- The knuckles at the end of a toy gorilla's forearm. They should look like a rounded fist, four studs (32 mm) wide.
- Datum: the top of the forearm plate at its end. Its last row is 4 mm back and has only two studs, 8 mm apart and 4.85 mm across, in the middle of the hand's width.
- The hand holds on that row alone and hangs over the plate's end.
- A tile four studs long and 3.2 mm thick lies behind the knuckles and should finish level with them.
- Two tyres 30 mm across turn side by side beneath. Their axis is 8 mm back from the datum and 19.8 mm below it.
- The floor allows 11 mm beyond the plate's end.
- Worst load: a child's pull or knock; the tyres carry the weight.
- 120,000 a year.

Only one row of studs is available, so the hand has two halves: a tab that sits on that row, and a block that hangs past the plate's end. Together they measure 15.8 × 31.8 × 12.8 mm, and the block reaches 8 mm beyond the plate.

The tab is 3.2 mm thick with four studs on top. With the tile on, it comes level with the block, 6.4 mm above the plate.

The block also drops 6.4 mm below the plate's top. Its nearest corner is then 15.7 mm from the wheel's axis, 0.7 mm clear of the tyres. Another 3.2 mm down, that corner would be 13 mm from the axis and would rub.

The upper front edge is rounded to 6.9 mm for the look of a fist. The piece is hollow ABS with a 1.2 mm roof. It comes from a two-part mould whose parting line steps up under the tab.

CAD program (FreeCAD, mm):

```python
"""Hand. The knuckles: a rounded block of four studs' width, with a studded tab behind it.
The origin is at the plate's end, level with the block's foot, 6.4 below the brief's datum; x runs out past the end, z up."""

import math
import FreeCAD as App
import Part
from FreeCAD import Vector

PITCH = 8.0
PLAY = 0.1                  # off each side of a brick
BRICK = 9.6
PLATE = 3.2
STUD_D = 4.85               # common brick system: 0.05 tight in its grip, for moulds that hold 0.02
STUD_H = 1.7
GRIP_D = 4.8
GRIP_H = 1.8                # the grip has no draft
RIM = PITCH / 2 - PLAY - GRIP_D / 2
POST_D = PITCH - GRIP_D
WALL = 1.2
DRAFT = 0.6                 # degrees
BOSS_DRAFT = 1.0            # on hidden tubes and bosses
EDGE = 0.15                 # break on the studs


def length(studs):
    return studs * PITCH - 2 * PLAY


def grid(nx, ny):
    return [((i - (nx - 1) / 2) * PITCH, (j - (ny - 1) / 2) * PITCH) for i in range(nx) for j in range(ny)]


def drafted(dx, dy, height):
    """A block centred on the origin, dx by dy at its foot, that narrows upwards."""
    x, y = dx / 2, dy / 2
    inset = height * math.tan(math.radians(DRAFT))
    block = Part.makeWedge(-x, 0, -y, -y + inset, -x + inset, x, height, y, y - inset, x - inset)
    block.rotate(Vector(0, 0, 0), Vector(1, 0, 0), 90)
    return block


def stud():
    knob = Part.makeCylinder(STUD_D / 2, STUD_H)
    return knob.makeChamfer(EDGE, [e for e in knob.Edges if e.CenterOfMass.z > STUD_H - 0.01])


def column(d, height):
    """A post under a brick: straight in the grip, drafted above it."""
    top = d / 2 + (height - GRIP_H) * math.tan(math.radians(BOSS_DRAFT))
    grip = Part.makeCylinder(d / 2, GRIP_H)
    return grip.fuse(Part.makeCone(d / 2, top, height - GRIP_H, Vector(0, 0, GRIP_H)))


def underside(ny, height):
    """The room under a brick one stud wide, round the posts that grip the studs."""
    dx, dy = length(1) - 2 * RIM, length(ny) - 2 * RIM
    room = Part.makeBox(dx, dy, GRIP_H, Vector(-dx / 2, -dy / 2, 0))
    room = room.fuse(drafted(dx, dy, height - GRIP_H).translated(Vector(0, 0, GRIP_H)))
    post = column(POST_D, height)
    # a web ties each post to the walls
    web = drafted(PITCH, RIM, height - WALL / 2)
    web.rotate(Vector(0, 0, 0), Vector(1, 0, 0), 180)
    web.translate(Vector(0, 0, height))
    for x, y in grid(1, ny - 1):
        room = room.cut(post.translated(Vector(x, y, 0)))
        room = room.cut(web.translated(Vector(x, y, 0)))
    return room


def side_view(width, *runs):
    """An outline in XZ, extruded by width to each side.
    A run is a corner (x, z), or two of them: a point on an arc, and the arc's end."""
    def point(p):
        return Vector(p[0], -width, p[1])

    edges = []
    last = runs[0]
    for run in (*runs[1:], runs[0]):
        if isinstance(run[0], tuple):
            edges.append(Part.Arc(point(last), point(run[0]), point(run[1])).toShape())
            last = run[1]
        else:
            edges.append(Part.LineSegment(point(last), point(run)).toShape())
            last = run
    return Part.Face(Part.Wire(edges)).extrude(Vector(0, 2 * width, 0))


def notch(width, x, n, z):
    """What is cut from under a stretch of n studs that stands z higher than the rest."""
    half = n * PITCH / 2
    return side_view(width, (x - half - PLAY, 0), (x + half + PLAY, 0), (x + half, z), (x - half, z))


end, height, tab = length(2) / 2, BRICK + PLATE, BRICK - PLATE
width = 4 * PITCH
radius = end - 1


def round_at(r):
    """The middle of the knuckles' arc, at radius r."""
    return (end - radius + r * math.sqrt(0.5), height - radius + r * math.sqrt(0.5))


outline = side_view(width, (-end, 0), (end, 0), (end, height - radius),
                    (round_at(radius), (end - radius, height)),
                    (2 * PLAY, height), (PLAY, BRICK), (-end, BRICK))

# the rooms stop a wall's thickness below the outline
roof = side_view(width, (-end + WALL, 0), (end - WALL, 0), (end - WALL, height - radius),
                 (round_at(radius - WALL), (end - radius, height - WALL)),
                 (end - radius, BRICK - WALL), (-end + WALL, BRICK - WALL))

piece = drafted(length(2), length(4), height).common(outline)
piece = piece.cut(notch(width, -PITCH / 2, 1, tab))
for x, z in [(-PITCH / 2, tab), (PITCH / 2, 0)]:
    room = underside(4, height - z).translated(Vector(x, 0, z))
    piece = piece.cut(room.common(roof))

knob = stud()
piece = piece.fuse([knob.translated(Vector(x, y, BRICK)) for x, y in grid(2, 4)[:4]])

result = piece.removeSplitter()
Part.show(result)
```
